Please design the straight member of a scissor lift arm. One design should serve all four arms.

Count along the arm from its pinned end. Round steel end pieces, 50 across, sit at 0 and 1,400, and a 26 mm sleeve for the centre pin crosses the arm at 700. All three pin axes are level and square to the arm. Neighbouring arms run side by side with their middles 35 apart and must not touch. When lowered, the machine's lid lies 27 below the lower pin.

At worst an arm carries 730 N across its end, 693 mm from the centre pin. Two of the arms are also pushed lengthwise by the lift cylinder, with up to 3.7 kN each.

Used outdoors, painted after welding. The lift should be light. 240 a year.

The arm is a beam, bent most at its middle: 730 N x 693 mm = 506 N m. A 30 x 50 x 2 tube in S235 takes that at about 140 MPa, measured where the centre hole weakens it. The cylinder's push adds under 20 MPa. It weighs 3.2 kg. A 10 x 50 flat of similar strength would weigh 5.4 kg and be weak sideways.

At 30 wide it leaves 5 mm between neighbouring arms. At 50 high it matches the end pieces and clears the lid by 2 mm when lowered.

The tube is sawn to 1,376, so it starts 12 mm from each end axis. A 50 mm hole saw then notches both ends, so that the side walls fit close round the end pieces. The top and bottom walls end square and stay clear of them, by 0.9 mm at their inner edge and 2.7 mm at their outer one; the weld has to fill this groove.

The centre hole is 26.2 through both walls, so the sleeve slips in and is welded on each side. Holes and notches are symmetrical, so one piece fits all four places either way round.

The model, in build123d:

```python
"""Scissor arm. Along z from its pinned end; the pins lie along x."""

from build123d import *

WELD_PLAY = 0.2  # a hole over the boss that is welded into it
ARM_TUBE = (30, 50, 2, 3)
ARM_L = 1400
BOSS_D = 26
EYE_D, ARM_SHORT = ARM_TUBE[1], 12  # the round ends of the arms, and how far from their middles the notched tube ends


def tube_section(size, z=0):
    wide, high, wall, radius = size
    with BuildSketch(Plane.XY.offset(z)) as section:
        RectangleRounded(wide, high, radius)
        RectangleRounded(wide - 2 * wall, high - 2 * wall, radius - wall, mode=Mode.SUBTRACT)
    return section.sketch


def arm_holes():
    """(along the arm, diameter): the notch for the eye, the hole for the centre boss, the notch for the roller's stub."""
    return [(0, EYE_D), (ARM_L / 2, BOSS_D + WELD_PLAY), (ARM_L, EYE_D)]


with BuildPart() as arm:
    extrude(tube_section(ARM_TUBE, ARM_SHORT), ARM_L - 2 * ARM_SHORT)
    for along, diameter in arm_holes():
        with Locations(Location((0, 0, along), (0, 90, 0))):
            Hole(diameter / 2)

result = arm.part
```
